A warning light sits on the head of an outdoor robot and must stand clear of it. Two identical supports go under it, 200 mm apart.

Datum: centre of the support's underside, y along the robot.
- Below: the head's flat top, a painted plastic shell only 2.5 mm thick, which must not be dented.
- Above: the lamp's flat base, 24 mm up, 140 mm long in y. It has M5 threads at y = ±40; the screws come up from inside the head.
- The lamp's cable, 4 mm thick, leaves its base at y = 0, above one of the supports. It must reach the head without showing or letting rain in.
- The lamp weighs 0.65 kg. Someone may grab it with 100 N.
- Rain, sun, -10 to 50 °C; 300 a year.

A thin shell below and a firm lamp above call for a block that spreads the load downward. The foot tapers from 32 × 152 mm on the head to 20 × 120 mm under the lamp, over the full 24 mm of height. The sloping sides can all be milled from above, but only in many fine passes, and 300 a year don't pay for a mould, so it is printed in nylon powder.

It is solid. The two M5 screws pass through 5.5 mm holes at ±40 and clamp shell, foot and lamp together, so the nylon is only pressed and needs no thread. Bare screw heads would dent the shell from inside: an M5 button head, 9.5 mm wide, bears on only 47 mm², and the 5 kN from a usual 5 N m would press 106 MPa into plastic that yields near 45 MPa. So each head gets a stainless washer, 15 mm wide and 1.2 mm thick, and is tightened to 1 N m, which gives 1 kN and 6.5 MPa. Through washer, shell and foot, 27.7 mm in all, an M5 × 35 screw still reaches 7.3 mm into the lamp. A grab of 100 N at mid-lamp, about 50 mm up, gives 5 N m. The 152 mm long base takes that over a wide area of shell.

A 10 mm hole in the middle leads the cable straight down, out of sight. Bare faces wouldn't keep rain out, though: water would creep between them and the lamp or the shell, and down the cable and screw holes into the head. So both faces of each foot are bedded in silicone sealant, with an unbroken ring round each of the three holes. It is a neutral-cure one, which doesn't attack the plastics. Only one foot needs the cable hole, but both have it, so either fits on either side.

The model, in CadQuery, is of the foot alone; the washers and the sealant are added when it is fitted:

```python
"""Light bar foot."""

import cadquery as cq

CLEAR = {3: 3.4, 4: 4.5, 5: 5.5, 6: 6.6, 8: 9}  # ISO 273 clearance holes
HEAD = [(906.2, 179, -197, 200, 0), (1026, 169, -189, 180, 0)]
BAR_Z = 1050
BAR_FOOT = [(0, 16, -76, 76, 4), (BAR_Z - HEAD[1][0], 10, -60, 60, 4)]
BAR_SCREW = 40
BAR_CABLE = 10


def outline(z, half, front, rear, radius):
    plan = cq.Sketch().rect(2 * half, rear - front).vertices().fillet(radius)
    return plan.moved(cq.Location(cq.Vector(0, 0, z)))


# both faces are bedded in sealant, round every hole
foot = (
    cq.Workplane("XY")
    .placeSketch(*[outline(*row) for row in BAR_FOOT])
    .loft(ruled=True)
    .faces(">Z")
    .workplane(origin=(0, 0, 0))
    .hole(BAR_CABLE)
    .faces(">Z")
    .workplane(origin=(0, 0, 0))
    .pushPoints([(0, BAR_SCREW), (0, -BAR_SCREW)])  # 15 mm washers under the screw heads, 1 N m
    .hole(CLEAR[5])
)

result = foot
```
